The tool rack of a field robot swings on two pivots, one in each lift arm. This part is the fixed journal of one pivot.

- It stands on the outer face of a steel bracket. An M8 screw on the pivot's axis runs through part and bracket into a bar behind, and must clamp the part without clamping the arm.
- A polymer bush in the arm has a 12 mm bore and is 7 mm long. Its 1 mm flange faces the bracket.
- The arm is 6.35 mm thick, so arm and flange together take up 7.35 mm. They need about 1 mm of side play.
- The part also keeps the arm from sliding off outward; the arm's hole for the bush is 14 mm.
- Load: up to 500 N across the axis, swinging 45 degrees at 7 degrees a second.
- Mud, rain, washing; no regular greasing.

Forty are needed each year.

Polymer bushes last on a smooth journal that doesn't rust, so this is 303 stainless, turned on the bar in one go and parted off.

The barrel is 11.93 mm in diameter, which leaves 0.07 mm in the bush. It is 8.6 mm long against the 7.35 mm of arm and flange. The screw therefore clamps the barrel hard on the bracket while the arm keeps 1.25 mm of side play.

A flange, 20 mm wide and 3 mm thick, holds the arm on. It overlaps the arm's 14 mm hole by 3 mm all round and gives the screw head a full seat.

The bore is 8.4 mm, a free fit on M8, with 1.8 mm of wall left around it. At 500 N the bush sees 500 / (11.93 × 7) = 6 MPa, light for such slow swinging. A small chamfer on the barrel's end helps it into the bush.

CAD program (CadQuery, mm):

```python
"""Pivot sleeve."""

import cadquery as cq

SLEEVE_D = 12
SLEEVE_LENGTH = 8.6


def top_hat(d, bore, length, flange, thick):
    """A bush whose flange stands on z = 0 and whose barrel points to -z."""
    return (
        cq.Workplane("XZ")
        .polyline([
            (bore / 2, -length),
            (d / 2 - 0.3, -length),
            (d / 2, 0.3 - length),
            (d / 2, 0),
            (flange / 2, 0),
            (flange / 2, thick),
            (bore / 2, thick),
        ])
        .close()
        .revolve(360, (0, 0, 0), (0, 1, 0))
    )


PIVOT_SLEEVE = (SLEEVE_D - 0.07, 8.4, SLEEVE_LENGTH, 20, 3)

result = top_hat(*PIVOT_SLEEVE)
```
